In a valve's hand gearbox this part drives a right-handed 28-tooth helical gear of module 2.5 and 20° pressure angle, whose axis is 49 mm away and whose load of 24 N m must never drive it back. Taking its own middle as datum, it sits on a 14.96 mm shaft between two steel thrust washers, 21 mm across, whose faces are 40.2 mm apart; the case leaves 17 mm of radius round the shaft's axis. It passes about 3 N m from the shaft, puts 690 N on a washer and runs in grease, and 3,000 are made a year.

The gear's pitch radius is 35 mm, which leaves a 28 mm pitch diameter for the worm. A single start then has a lead angle of 5.1°, shallow enough to hold with ordinary greased friction.

Tooth contact reaches 2.5/tan 20° = 6.9 mm to each side of the middle. The thread therefore keeps its full 33 mm diameter for 8 mm each way, then ramps down by 13 mm, which gives the threading tool a run-out at both ends.

The plain collars are 21.5 mm across, just below the thread's 21.75 mm root. They bring the length to 40 mm, with 0.2 mm of end play, and bear on the washers. A 4 mm cross hole for a spring pin lies in one collar, 16 mm from the middle, clear of the thread.

C45 bar is turned, induction hardened for the sliding flanks, tumbled smooth and ground in its 15 mm bore.

The model, in CadQuery:

```python
"""Worm."""

import math
import cadquery as cq

MODULE = 2.5
PRESSURE_ANGLE = 20
WORM_D, WORM_L, WORM_COLLAR_D = 28, 40, 21.5
THREAD_L, THREAD_RAMP = 26, 5
ADDENDUM, DEDENDUM = MODULE, 1.25 * MODULE
LEAD = math.pi * MODULE
WORM_PIN_Z = 16
SHAFT_D = 15
PIN_D = 4


def groove_width(r):
    """Of the worm's thread, at a radius."""
    return LEAD / 2 + 2 * (r - WORM_D / 2) * math.tan(math.radians(PRESSURE_ANGLE))


tip, root = WORM_D / 2 + ADDENDUM, WORM_D / 2 - DEDENDUM
turn = (
    cq.Workplane("XZ")
    .polyline([(r, side * groove_width(r) / 2) for r, side in ((root, -1), (tip + 1, -1), (tip + 1, 1), (root, 1))])
    .close()
    .sweep(cq.Wire.makeHelix(LEAD, LEAD, WORM_D / 2), isFrenet=True)
)
worm = (
    cq.Workplane("XZ")
    .polyline([
        (SHAFT_D / 2, -WORM_L / 2),
        (WORM_COLLAR_D / 2, -WORM_L / 2),
        (WORM_COLLAR_D / 2, -THREAD_L / 2),
        (tip, -THREAD_L / 2 + THREAD_RAMP),
        (tip, THREAD_L / 2 - THREAD_RAMP),
        (WORM_COLLAR_D / 2, THREAD_L / 2),
        (WORM_COLLAR_D / 2, WORM_L / 2),
        (SHAFT_D / 2, WORM_L / 2),
    ])
    .close()
    .revolve(360, (0, 0, 0), (0, 1, 0))
)
for k in range(-2, 3):  # right-handed, with a groove on +y at mid length
    worm = worm.cut(turn.translate((0, 0, (k - 0.25) * LEAD)))
pin_hole = cq.Workplane("YZ", origin=(0, 0, WORM_PIN_Z)).circle(PIN_D / 2).extrude(WORM_D, both=True)

result = worm.cut(pin_hole)
```
